This is the back, floor and roof of a sealed control box on an outdoor welding head. A folded sheet that forms front and sides, 250 mm high, goes round it and is welded on; it is 176 mm wide and 148 mm deep inside. Positions count from the middle of the back's lower edge. The back is held by four M5 screws, 44 mm either side, at heights 35 and 215. It carries a circuit board on six 10 mm standoffs with 4.2 mm shanks, at −60, 0 and 60 across, at heights 70 and 180. Six cable sockets point down, at −50, 0 and 50 across: at 50 mm forward of 16, 16 and 20 mm, at 105 mm forward of 16, 16 and 30 mm. One 16 mm grommet leads up, 30 mm left and 110 mm forward, into a closed meter box that is welded on the roof. 12 a year.

Apart from the lid, everything that is screwed or plugged to the box sits on its back, floor or roof, so these three are one sheet with two bends. All holes are then cut flat in one setting, and their positions don't depend on welding.

The sheet is 2 mm DC01, which folds to a 2 mm inside radius and welds well. The channel is 250 mm high and 176 mm wide, so it slides between the sides. Floor and roof reach 148 mm forward and meet the inside of the front. The seams can then be closed all round.

The sockets are in the floor, where rain doesn't stand on them; their holes are 0.2 mm over size. The back has four 5.5 mm holes for the fixing screws, which go in from inside, and six of 4.2 mm into which the standoffs are pressed. Bare heads wouldn't keep out rain that creeps in behind the back and through the 0.25 mm gap round each fixing screw, so each head is bedded in neutral-cure silicone, which gives off no acid that would attack the board. The silicone is renewed whenever these screws have been out. The roof has one 16 mm hole for the grommet.

The model, in FreeCAD:

```python
"""Control chassis."""

import FreeCAD as App
import Part
from FreeCAD import Vector

MAIN_X, MAIN_T = 68, 12
SHEET = 2
CASE_Y = (-430, -40)
BOX, BOX_AT = (180, 150, 250), (30, CASE_Y[0], 680)
BOX_SCREWS = [(x, z) for x in (-44, MAIN_X + MAIN_T / 2 - BOX_AT[0]) for z in (35, 215)]
BOX_SOCKETS = [(x, y) for y in (-50, -105) for x in (-50, 0, 50)]
CONNECTORS = {"Stepper": (16, 4, 5), "Sensor": (16, 5, 5), "Feed": (20, 5, 10), "Home": (16, 3, 5), "Valve": (16, 2, 5), "Supply": (30, 8, 15)}
METER_BOX_AT = (0, CASE_Y[0] - 70, BOX_AT[2] + BOX[2])
METER_BOX_HOLE = (0, -40)
BOARD_Z = 125
BOARD_HOLES = [(x, y) for x in (-60, 0, 60) for y in (-55, 55)]
CLEAR = {3: 3.4, 4: 4.5, 5: 5.5, 6: 6.6, 8: 9, 10: 11, 12: 13.5}
GROMMET = 16
Y, Z = Vector(0, 1, 0), Vector(0, 0, 1)


def sink(shape, places, way, d, depth):
    return shape.cut([Part.makeCylinder(d / 2, depth, Vector(*p), way) for p in places])


def channel(length, width, leg, t=SHEET):
    """Sheet with two flanges, centred along x: its back lies on y = 0, its lower flange on z = 0."""
    x = -length / 2
    points = [(0, 0), (0, width), (-leg, width), (-leg, width - t), (-t, width - t), (-t, t), (-leg, t), (-leg, 0), (0, 0)]
    section = Part.Face(Part.makePolygon([Vector(x, y, z) for y, z in points]))
    sheet = section.extrude(Vector(length, 0, 0))
    # outside and inside of the bends
    for y, r in ((0, 2 * t), (-t, t)):
        bends = [e for e in sheet.Edges
                 if abs(e.CenterOfMass.x) < 1e-3 and abs(e.CenterOfMass.y - y) < 1e-3
                 and abs(e.Length - length) < 1e-3]
        sheet = sheet.makeFillet(r, bends)
    return sheet


def chassis(size):
    """Back, floor and roof of a box, welded all round into its front and sides. The back is y = 0, the floor z = 0."""
    wide, deep, high = size
    part = channel(wide - 2 * SHEET, high, deep - SHEET)
    corners = [e for e in part.Edges
               if abs(e.CenterOfMass.y + deep - SHEET) < 1e-3 and abs(e.Length - SHEET) < 1e-3]
    return part.makeFillet(SHEET, corners)


def board_holes():
    return [(x, BOARD_Z + y) for x, y in BOARD_HOLES]


offset = Vector(*METER_BOX_AT) - Vector(*BOX_AT)
part = chassis(BOX)
part = sink(part, [(x, 0, z) for x, z in BOX_SCREWS], -Y, CLEAR[5], SHEET)  # the screws' heads are bedded in silicone
part = sink(part, [(x, 0, z) for x, z in board_holes()], -Y, 4.2, SHEET)
for place, (d, _, _) in zip(BOX_SOCKETS, CONNECTORS.values()):
    part = sink(part, [(*place, 0)], Z, d + 0.2, SHEET)
part = sink(part, [offset + Vector(*METER_BOX_HOLE, 0)], -Z, GROMMET, SHEET)

result = part
Part.show(result)
```
